One tray a year, to hold a walking robot's controller and stop switch. Datum: underside centre, +y toward the rear.

- Deck below: 2.9 mm tapping screws at x = ±12, y = ±18.
- Controller: 101.6 × 53.3 × 1.6 mm. From one corner, along its length and width, holes at (15.2, 50.8), (14, 2.5), (66, 35.6), (66, 7.6), (90.2, 50.8), (96.5, 2.5). USB (12 × 11 mm, 6 mm proud) and power sockets (9 × 11 mm) at widths 38.1 and 7.6 face the rear.
- A 36-way plug is pushed onto its far end and stands 24 mm above its underside. Its 21 wires need tying down.
- Circuit board on the front end: screws at x = ±33, z = 4.5 and 24.5.
- Rocker switch: cutout 19.4 × 13.2 mm in a 2 mm panel, 20 mm deep with tabs. A flat hand must strike it before anything else.
- A power bank starts at x = 41.

The switch must be struck first, so it sits above everything else on a well that is part of the tray. The controller lies 12 mm up, so its plug ends at 36 mm, and the switch's panel is centred at 38 mm. The panel slopes by 10°, which makes the off edge of the rocker the highest. The well is open below for the wires.

The tray is an open PETG box, 76 × 130 mm and 28 mm high, with 3 mm walls and floor. It ends at x = 38, clear of the power bank. Two windows in the rear wall let the sockets through.

Four bosses take the controller's screws. Posts under its last two holes carry the push of the 36-way plug, which would otherwise bend the board. A saddle with a tunnel takes a tie over the wires.

A 3 mm wall is too thin for the circuit board's screws, so two ribs thicken it to 8 mm. It prints on its floor.

CAD program (build123d, mm):

```python
"""Controller tray."""

import math
from build123d import *

PILOT_D = 2.4
SLIP = 0.3  # a side, the tie's play in its tunnel
M3_CLEAR = 3.4
RAIL_ROLL = 45
RAIL_W = 40
RAIL_H = 20
RAIL_PLAY = 0.1  # a side
CHEEK = 10
CROSS_BACK = 20
TRAY_W, TRAY_L, TRAY_H, TRAY_WALL, TRAY_FLOOR = 76, 130, 28, 3, 3
TRAY_SCREW_X, TRAY_SCREW_Y = 12, 18
TRAY_RIB_W, TRAY_RIB_T, TRAY_BOSS_D, TRAY_POST_D = 7, 5, 7, 5
MEGA_W = 53.3
MEGA_Z = 12
MEGA_OFF = 3
MEGA_HOLES = ((15.2, 50.8), (14, 2.5), (66, 35.6), (66, 7.6))
MEGA_RESTS = ((90.2, 50.8), (96.5, 2.5))  # its other two holes: posts under them take the push of the end strip's plug
USB_B_Y = 38.1
USB_B = (16, 12, 11)
JACK_Y = 7.6
JACK = (13, 9, 11)
SADDLE_AT, SADDLE, SADDLE_CAP = (-15, -57, 32), (15, 10), 2.5  # the plug's wires are tied down on it
SWITCH_AT = (15, -55.4, 38)
SWITCH_CUT = (19.4, 13.2)
SWITCH_PANEL = 2
SWITCH_WALL = 2
SWITCH_ROOM = 26
SWITCH_TILT = 10
BOARD_T = 1.6
BOARD_Z = 51
BOARD_HOLE_X, BOARD_HOLE_ROWS = 33, (16, -4, -51)  # the last row lies below the tray, which has no holes for it
LEAD_TIE_W = 2.5
LEAD_TIE_T = 1
CHEEK_X = RAIL_W / 2 + RAIL_PLAY + CHEEK
DECK = (CHEEK_X + RAIL_H / 2 + CROSS_BACK) * math.sin(math.radians(RAIL_ROLL))  # the deck's height over the centres of the robot's rails, from which BOARD_Z is measured too
TRAY_HOLES = [(x, y) for x in (-TRAY_SCREW_X, TRAY_SCREW_X) for y in (-TRAY_SCREW_Y, TRAY_SCREW_Y)]
MEGA_IN_TRAY = Pos(MEGA_OFF - MEGA_W / 2, TRAY_L / 2 - TRAY_WALL - 0.5, MEGA_Z) * Rot(0, 0, -90)
SWITCH_IN_TRAY = Pos(*SWITCH_AT) * Rot(0, 0, 180) * Rot(0, SWITCH_TILT, 0)
BOARD_HOLES = [(x, y) for y in BOARD_HOLE_ROWS for x in (-BOARD_HOLE_X, BOARD_HOLE_X)]
TRAY_BOARD_HOLES = BOARD_HOLES[:4]
UP = (Align.CENTER, Align.CENTER, Align.MIN)
DOWN = (Align.CENTER, Align.CENTER, Align.MAX)


def switch_well(wall, under):
    """An upright shaft that ends so far under the switch's sloping panel."""
    with BuildPart() as well:
        with Locations(SWITCH_AT[:2]):
            Box(SWITCH_ROOM + 2 * wall, SWITCH_CUT[1] + 2 * wall, 2 * SWITCH_AT[2], align=UP)
        split(bisect_by=Plane(SWITCH_IN_TRAY).offset(-under), keep=Keep.BOTTOM)
    return well.part


with BuildPart() as tray:
    Box(TRAY_W, TRAY_L, TRAY_H, align=UP)
    with Locations((0, 0, TRAY_FLOOR)):
        Box(TRAY_W - 2 * TRAY_WALL, TRAY_L - 2 * TRAY_WALL, TRAY_H, align=UP, mode=Mode.SUBTRACT)
    with Locations(*[(x, TRAY_WALL - TRAY_L / 2, 0) for x in (-BOARD_HOLE_X, BOARD_HOLE_X)]):
        Box(TRAY_RIB_W, TRAY_RIB_T, TRAY_H, align=(Align.CENTER, Align.MIN, Align.MIN))
    with Locations(*[Pos(x, -TRAY_L / 2, BOARD_Z - DECK + y) * Rot(90, 0, 0) for x, y in TRAY_BOARD_HOLES]):
        Hole(PILOT_D / 2, TRAY_RIB_T + TRAY_WALL)
    add(switch_well(SWITCH_WALL, 0))
    add(switch_well(0, SWITCH_PANEL), mode=Mode.SUBTRACT)  # open below for the switch's wires
    with Locations(SWITCH_IN_TRAY):
        Box(*SWITCH_CUT, 2 * SWITCH_PANEL, align=DOWN, mode=Mode.SUBTRACT)
    with Locations(SADDLE_AT):
        Box(*SADDLE, SADDLE_AT[2], align=DOWN)
        with Locations((0, 0, -SADDLE_CAP)):  # the tie's tunnel
            Box(SADDLE[0], LEAD_TIE_W + 2 * SLIP, 2 * LEAD_TIE_T, align=DOWN, mode=Mode.SUBTRACT)
    with Locations(*[(x, y, TRAY_FLOOR) for x, y in TRAY_HOLES]):
        Hole(M3_CLEAR / 2, TRAY_FLOOR)
    with Locations(MEGA_IN_TRAY):
        with Locations(*MEGA_HOLES):
            Cylinder(TRAY_BOSS_D / 2, MEGA_Z - TRAY_FLOOR, align=DOWN)
            Hole(PILOT_D / 2, MEGA_Z - TRAY_FLOOR)
        with Locations(*MEGA_RESTS):
            Cylinder(TRAY_POST_D / 2, MEGA_Z - TRAY_FLOOR, align=DOWN)
        for y, (_, wide, high) in ((USB_B_Y, USB_B), (JACK_Y, JACK)):
            with Locations((0, y, BOARD_T + high / 2)):
                Box(2 * (TRAY_WALL + 1), wide + 1, high + 1, mode=Mode.SUBTRACT)

result = tray.part
```
